At the middle of a pool robot each brush roller ends close to a fixed bracket, and this piece closes the roller there and lets it turn. Datum: the end face of the roller's tube, positive toward the bracket.

The bracket's flat side is at 3, but a boss of 14 diameter stands out from it as far as the datum. From the boss a fixed steel pin, 8 in diameter, reaches to -11. The tube's bore is 57 at its mouth and narrows by 0.6° a side; three ribs in it are 3.2 wide and 2 high there. A rubber sleeve of 66 diameter at its base covers the tube and must not creep off over the end. The load is about 40 N across the pin when the wet robot rests on its brushes, at up to 132 rpm. Water is the only lubricant; 80,000 a year.

There are only 3 mm between tube and bracket, so the bearing has to go inside the roller. A disc 2.5 thick leaves 0.5 of air to the bracket, and a recess of 15 diameter swallows the bracket's boss with 0.5 to spare.

Behind it a blind bore runs over the pin, about 8.5 at the mouth and 8.25 at its end. The bore tapers and the pin does not, so a new hub bears only on the last 1 or 2 mm of the pin. Over 1 mm, 40 N gives 40 / (8 x 1) = 5 MPa: far below acetal's yield of some 60, but enough to wear the bore there. Once about 0.1 has worn off its radius, about 10 mm of pin bears, and 40 / (8 x 10) = 0.5 MPa is little for acetal on steel in water. The hub then sits 0.25 off centre, still clear of the bracket's boss. The bore's closed end also keeps the pin from wandering out.

The disc is 68 across, 2 more than the sleeve's base, and so holds the rubber on. A plug 12 long presses into the tube with 0.08 of interference, and three slots fit over its ribs so that hub and tube turn together. Six windows in the disc let the tube fill and drain.

The part in FreeCAD (millimetres):

```python
"""Inner hub."""

import math
import FreeCAD as App
import Part
from FreeCAD import Vector

DRAFT = 1
FINE_DRAFT = 0.6
THIN = 2.2
ROLLER_X = 5
TUBE_D = 61
TUBE_WALL = 2
DISC_D = 68
PIN_D, PIN_L, BRACKET_T, PIN_BOSS_D, PIN_BOSS_H = 8, 32, 4, 14, 3
Z_AXIS = Vector(0, 0, 1)


def lean(height, draft=DRAFT):
    return height * math.tan(math.radians(draft))


def down(z):
    return [App.Placement(Vector(0, 0, z), App.Rotation(Vector(1, 0, 0), 180))]


def posts(places, d, height, draft=DRAFT):
    """Round posts or pockets, d across at each place and narrowing along its Z."""
    post = Part.makeCone(d / 2, d / 2 - lean(height, draft), height)
    return [post.transformed(place.toMatrix()) for place in places]


def pads(places, width, length, height, draft=DRAFT):
    """Rectangular pads, ribs or pockets, narrowing along each place's Z."""
    ends = []
    for z, less in ((0, 0), (height, lean(height, draft))):
        x, y = width / 2 - less, length / 2 - less
        ends.append(Part.makePolygon([
            Vector(-x, -y, z), Vector(x, -y, z), Vector(x, y, z), Vector(-x, y, z), Vector(-x, -y, z),
        ]))
    pad = Part.makeLoft(ends, True, True)
    return [pad.transformed(place.toMatrix()) for place in places]


def turned(profile):
    """A profile of (r, z) points revolved about Z."""
    points = [Vector(r, 0, z) for r, z in profile]
    section = Part.Face(Part.makePolygon(points + points[:1]))
    return section.revolve(Vector(0, 0, 0), Z_AXIS, 360)


def slot(x, length, width, height):
    """A round-ended slot centred at x and running along Y, extruded up from z = 0."""
    r = width / 2
    y = length / 2 - r
    a, b = Vector(x + r, -y, 0), Vector(x + r, y, 0)
    c, d = Vector(x - r, y, 0), Vector(x - r, -y, 0)
    outline = Part.Wire([
        Part.LineSegment(a, b).toShape(),
        Part.Arc(b, Vector(x, y + r, 0), c).toShape(),
        Part.LineSegment(c, d).toShape(),
        Part.Arc(d, Vector(x, -y - r, 0), a).toShape(),
    ])
    return Part.Face(outline).extrude(Vector(0, 0, height))


def hub_plug(thickness):
    """A windowed disc on z = 0, and below it the slotted plug that goes into the tube."""
    plug_d, depth = TUBE_D - 2 * TUBE_WALL + 0.08, 12
    disc = turned([(0, 0), (DISC_D / 2, 0), (DISC_D / 2 - 0.03, thickness - 0.8), (DISC_D / 2 - 0.9, thickness), (0, thickness)])
    plug = turned([(plug_d / 2 - 2.2, 0), (plug_d / 2, 0), (plug_d / 2 - lean(depth - 1, FINE_DRAFT), 1 - depth), (plug_d / 2 - 0.8, -depth), (plug_d / 2 - 2, -depth)])
    turns = [App.Placement(Vector(0, 0, 0), App.Rotation(Z_AXIS, 120 * k)) for k in range(3)]
    rim = App.Placement(Vector(plug_d / 2 - 1, 0, -depth), App.Rotation())
    plug = plug.cut(pads([turn * rim for turn in turns], 6, 3.95, depth))
    window = slot(20, 13, 7, thickness)
    windows = [window.rotated(Vector(0, 0, 0), Z_AXIS, 30 + 60 * k) for k in range(6)]
    return disc.cut(windows).fuse(plug)


thickness = ROLLER_X - BRACKET_T / 2 - 0.5
hub = hub_plug(thickness)
hub = hub.fuse(
    posts(down(0), PIN_D + 5.6, PIN_L / 2 + 1 - ROLLER_X + THIN)  # its blind bore keeps the pin in
    + posts(down(0), PIN_BOSS_D + 5.4, PIN_BOSS_H)
).removeSplitter()
hub = hub.cut(posts(down(thickness), PIN_BOSS_D + 1, PIN_BOSS_H))
hub = hub.cut(posts(down(thickness), PIN_D + 0.55, PIN_L / 2 + 1 - ROLLER_X + thickness, FINE_DRAFT))

result = hub.removeSplitter()
Part.show(result)
```
